This is the body of a 400 W servo motor. It joins both end plates, holds the stator core and carries its heat away. Heights are from the rear end; the leads leave toward +y.

- Core: 54.09 mm across (+0.06/-0.02), 52 long, front end at 70. Hold 2.9 N m up to 100 °C. Its 2 mm key reaches R27.6, 15° from +x.
- End plates: 80 apart, with 2 mm spigots of 53.98 (rear) and 52.98 (front).
- Four M3 screws run right through at (±15.4, ±24.6). Four more enter 7 mm from the rear at (±25.5, ±16).
- M5 heads, 8.5 across, sit in front at (±24.75, ±24.75).
- A 37 x 22 gasketed box sits on the +y side, centred at 11.2. Its M3 screws are at x = ±11, height 9; an earth screw is at x = 11, height 16.5. A 3.8 mm wire sleeve passes between them, at x = 0 and height 5 to 6.
- Stay within 66 mm square.
- 20,000 a year.

The section is the same over the whole length, so I extrude it in 6063-T6, saw it, face it to 80 mm and bore it in one chucking.

The core is shrunk into a 54 mm JS6 bore. Interference is 0.06 to 0.16 mm; heating by 180 K opens the bore by 0.22 mm. At 100 °C aluminium outgrows steel by 0.05 mm, so 0.01 mm of grip remains. The 53 mm front register leaves a 0.5 mm shoulder that stops the core at 70 mm.

The body is 59 mm across, which leaves 2.5 mm of wall at the flats. The flats are 38 mm wide over their rounded edges, and the one on the +y side seats the box gasket. R8 corner recesses clear the M5 heads by 0.6 mm.

The long screws run in 3.4 mm grooves open to the bore, which spares four drilled holes 80 mm deep. The box screws get 4.8 mm of wall to thread into. A 10.4 x 7.2 mm window passes the wires.

The model, in CadQuery:

```python
"""Frame. z = 0 is the rear end. Constants that end in _Z are heights in the whole motor, where the rear end lies at FRAME_Z = 36."""

from math import atan2, degrees, hypot, radians, tan
import cadquery as cq

COVER_H = 31.7
GASKET_GAP = 0.8
BRACKET_PLATE = 3.5
FRAME_L = 80
FRAME_Z = COVER_H + GASKET_GAP + BRACKET_PLATE
SIDE, FLAT, RECESS_R, EDGE_R = 59, 38, 8, 0.7
SEAT_LEAD_IN = 0.5
CLEAR = {2: 2.2, 2.5: 2.9, 3: 3.4}  # clearance holes
PITCH = {2: 0.4, 2.5: 0.45, 3: 0.5, 4: 0.7}
BODY_SCREW_X, BODY_SCREW_Y = 15.4, 24.6
COVER_SCREW_X, COVER_SCREW_Y = 25.5, 16
BODY_SCREWS = [(i * BODY_SCREW_X, j * BODY_SCREW_Y) for i, j in ((1, 1), (-1, 1), (-1, -1), (1, -1))]
COVER_SCREWS = [(i * COVER_SCREW_X, j * COVER_SCREW_Y) for i, j in ((1, 1), (-1, 1), (-1, -1), (1, -1))]
FRAME_BORE, FRONT_REGISTER = 54, 53
KEYWAY_W, KEYWAY_R = 2.3, 27.8
COVER_THREAD = 9
POWER_LEAD_Z = 45
WINDOW_W, WINDOW_H, WINDOW_R, WINDOW_Z = 10.4, 7.2, 2.1, 42.3  # for the phase wires
EARTH_X, EARTH_Z = 11, 52.5  # earth screw on the back flat, on bare metal
LAMINATION_T, LAMINATIONS = 0.5, 104
CORE_L = LAMINATION_T * LAMINATIONS
CORE_Z, CORE_TURN = 54, 15  # height, and angle of the keyed tooth
CLAMP_SPAN = 22


def lean(height, angle):
    return height * tan(radians(angle))


CLAMP_SCREWS = [(CLAMP_SPAN / 2, 0), (-CLAMP_SPAN / 2, 0)]
BACK_SCREWS = [*CLAMP_SCREWS, (EARTH_X, POWER_LEAD_Z - EARTH_Z)]


def body(length):
    """The solid body: a square with four rounded corner recesses."""
    return (
        cq.Workplane("XY")
        .rect(SIDE, FLAT)
        .extrude(length)
        .union(cq.Workplane("XY").rect(FLAT, SIDE).extrude(length))
        .edges("|Z")
        .edges(cq.selectors.BoxSelector((-FLAT / 2 - 1, -FLAT / 2 - 1, 0), (FLAT / 2 + 1, FLAT / 2 + 1, length)))
        .fillet(RECESS_R)
        .edges("|Z and (<X or >X or <Y or >Y)")
        .fillet(EDGE_R)
    )


def turned(points):
    """A profile of (radius, height) points, revolved about z."""
    return cq.Workplane("XZ").polyline(points).close().revolve(360, (0, 0, 0), (0, 1, 0))


def blind_thread(d, depth):
    """The tool for a blind tapped hole that goes up from z = 0: thread, three more pitches of tap drill, drill point."""
    core, drilled = (d - PITCH[d]) / 2, depth + 3 * PITCH[d]
    return turned([(0, 0), (d / 2, 0), (d / 2, depth), (core, depth), (core, drilled), (0, drilled + lean(core, 20))])


def key(radius, width, length):
    """The key, or its keyway, on +x."""
    return (
        cq.Workplane("XY")
        .box(3, width, length, centered=(True, True, False))
        .edges("|Z")
        .fillet(0.4)
        .translate((radius - 1.5, 0, 0))
    )


def groove(x, y, width, length):
    """A round-ended groove from the bore out to a body screw."""
    return (
        cq.Workplane("XY")
        .center(0.9 * x, 0.9 * y)
        .slot2D(0.2 * hypot(x, y) + width, width, degrees(atan2(y, x)))
        .extrude(length)
    )


CORE_STOP = CORE_Z + CORE_L - FRAME_Z  # the core's shoulder, from the frame's rear end

rear, front = FRAME_BORE / 2, FRONT_REGISTER / 2
bore = turned([(0, 0), (rear + SEAT_LEAD_IN, 0), (rear, SEAT_LEAD_IN), (rear, CORE_STOP), (front, CORE_STOP),
               (front, FRAME_L - SEAT_LEAD_IN), (front + SEAT_LEAD_IN, FRAME_L), (0, FRAME_L)])

frame = body(FRAME_L).cut(bore)
for x, y in BODY_SCREWS:
    frame = frame.cut(groove(x, y, CLEAR[3], FRAME_L))
frame = frame.cut(key(KEYWAY_R, KEYWAY_W, FRAME_L).rotate((0, 0, 0), (0, 0, 1), CORE_TURN))

for x, y in COVER_SCREWS:
    frame = frame.cut(blind_thread(3, COVER_THREAD).translate((x, y, 0)))

# under the terminal box
back = cq.Plane(origin=(0, SIDE / 2, POWER_LEAD_Z - FRAME_Z), xDir=(1, 0, 0), normal=(0, 1, 0))
window = (
    cq.Workplane(back)
    .center(0, POWER_LEAD_Z - WINDOW_Z)
    .rect(WINDOW_W, WINDOW_H)
    .extrude(-SIDE / 4)
    .edges("|Y")
    .fillet(WINDOW_R)
)
screw_holes = cq.Workplane(back).pushPoints(BACK_SCREWS).circle(3 / 2).extrude(-SIDE / 4)
frame = frame.cut(window).cut(screw_holes)

result = frame
```
